Customers screw their tool to the cylinder through this part. Datum: the end face of the hollow rod, z outward.

Rod: 39.9 mm outside, M32 x 1.5 inside, 23 mm deep, both edges chamfered 0.5. Where the rod meets its rear buffer, a turning screw inside comes up to z = -26.7. The full load squeezes that buffer by 4 mm, and the screw then comes up to z = -22.7.

Tool: female M24 x 2, needing about 20 mm of thread, locked by a nut 12 mm thick.

The load is 9.8 kN along the axis, push or pull. A spanner on this part also tightens the rod into its piston, so it must take that torque. After that, the cylinder's front head is slid on over it, and the smallest bore there is 40 mm.

It stays outside the cylinder in workshop air and is handled often. 600 a year.

Because the front head must pass over it, nothing may exceed 40 mm. I make the collar 38 mm and cut two flats 30 mm apart into it for the spanner, instead of using a larger hexagon. It is 16 mm high, which gives the spanner a full grip.

In a push the collar bears on the rod's end over a ring of 37 by 33 mm, less what the flats cut away: 145 mm², so 68 MPa. C45 carries that easily.

The stub is M32 x 1.5, 20 mm long, and stays 6.7 mm short of the turning screw where the rod meets its buffer, and 2.7 mm short with the buffer squeezed. The nose is M24 x 2 and 38 long: a 4 mm neck, then 34 of thread for the 12 mm nut and the tool. Its neck of 21.3 mm sees 28 MPa.

All of it is turned from bar except the flats, which are milled. Nickel plating keeps rust off the exposed threads.

The part in CadQuery (millimetres):

```python
"""Rod end."""

import cadquery as cq

edge, lead_in = 0.5, 1  # broken edges; chamfer of the stub's thread
relief_l = 3
relief_h = 1.2
stub_thread = 32
stub_l = 20
collar_d = 38
collar_h = 16
collar_flats = 30
nose_thread = 24
nose_l = 38
nose_neck_d = 21.3
nose_neck_l = 4
nose_lead_in = 1.3


def section(*corners):
    """The half section of a round piece, from (diameter, height) corners."""
    return cq.Workplane("XZ").polyline([(d / 2, z) for d, z in corners]).close()


neck, top, tip = stub_thread - 2 * relief_h, collar_h + nose_l, nose_lead_in
end = section(
    (0, -stub_l),
    (stub_thread - 2 * lead_in, -stub_l),
    (stub_thread, lead_in - stub_l),
    (stub_thread, -relief_l),
    (neck, -relief_l),
    (neck, 0),
    (collar_d - 2 * edge, 0),
    (collar_d, edge),
    (collar_d, collar_h - edge),
    (collar_d - 2 * edge, collar_h),
    (nose_neck_d, collar_h),
    (nose_neck_d, collar_h + nose_neck_l),
    (nose_thread, collar_h + nose_neck_l),
    (nose_thread, top - tip),
    (nose_thread - 2 * tip, top),
    (0, top),
).revolve(360, (0, 0), (0, 1))

# Spanner flats
flats = (
    cq.Workplane("XY", origin=(0, 0, -edge))
    .pushPoints([(collar_d / 2, 0), (-collar_d / 2, 0)])
    .rect(collar_d - collar_flats, collar_d)
    .extrude(collar_h + 2 * edge)
)

result = end.cut(flats)
```
